A motor's angle sensor reads a small magnet that turns with the shaft. Something has to hold that magnet on the shaft's end.

The magnet is a disc, 6 mm across and 3 mm thick, magnetised across its diameter. The steel shaft ends in a reamed 8 mm hole, 13 mm deep. The underside of the sensor's circuit board lies 10 mm beyond the shaft's end face, and the chip hangs below it on the shaft's axis. Steel near the magnet would bend its field. Speed is 3,000 rpm, with no load beyond the part's own weight. Both joints may be bonded. 400 a year.

The magnet has to stand away from the steel shaft and close to the chip, in something that is not magnetic. Brass does that and turns quickly on a bar lathe, in one piece.

The shank is 7.96 mm, which leaves the retaining compound a thin film in the 8 mm hole. It is 10 mm long, so it ends 3 mm above the floor and trapped compound cannot lift it.

The head is 12 mm across. Its underside sits on the shaft's end face and sets the height. It is 7 mm tall, and the magnet lies flush in a pocket 6.1 mm wide and 3 mm deep. That puts 4 mm of brass between magnet and shaft, and leaves 3 mm up to the board for the chip and its air gap.

CAD program (FreeCAD, mm):

```python
"""Magnet carrier."""

import FreeCAD as App
import Part
from FreeCAD import Vector

SLIP = 0.02  # off the radius of a sliding seat
LEAD_IN = 0.5
CARRIER_SHANK, CARRIER_HEAD, SENSOR_MAGNET = (8, 10), (12, 7), (6, 3)  # diameter and length
CARRIER_PROFILE = [
    (0, -CARRIER_SHANK[1]), (CARRIER_SHANK[0] / 2 - SLIP, -CARRIER_SHANK[1], LEAD_IN), (CARRIER_SHANK[0] / 2 - SLIP, 0), (CARRIER_HEAD[0] / 2, 0),
    (CARRIER_HEAD[0] / 2, CARRIER_HEAD[1], LEAD_IN), (SENSOR_MAGNET[0] / 2 + 0.05, CARRIER_HEAD[1]),
    (SENSOR_MAGNET[0] / 2 + 0.05, CARRIER_HEAD[1] - SENSOR_MAGNET[1]), (0, CARRIER_HEAD[1] - SENSOR_MAGNET[1])]


def chamfered(profile):
    """The corners (r, z) of a turned profile; a third number breaks that corner by so much."""
    points = []
    for before, corner, after in zip(profile[-1:] + profile, profile, profile[1:] + profile[:1]):
        here = Vector(corner[0], 0, corner[1])
        if len(corner) == 2:
            points.append(here)
        else:
            for other in (before, after):
                direction = (Vector(other[0], 0, other[1]) - here).normalize()
                points.append(here + direction * corner[2])
    return points


def section(profile):
    """The half section of a turned piece, to be revolved about Z."""
    points = chamfered(profile)
    return Part.Face(Part.makePolygon(points + points[:1]))


profile = CARRIER_PROFILE

result = section(profile).revolve(Vector(0, 0, 0), Vector(0, 0, 1), 360)
Part.show(result)
```
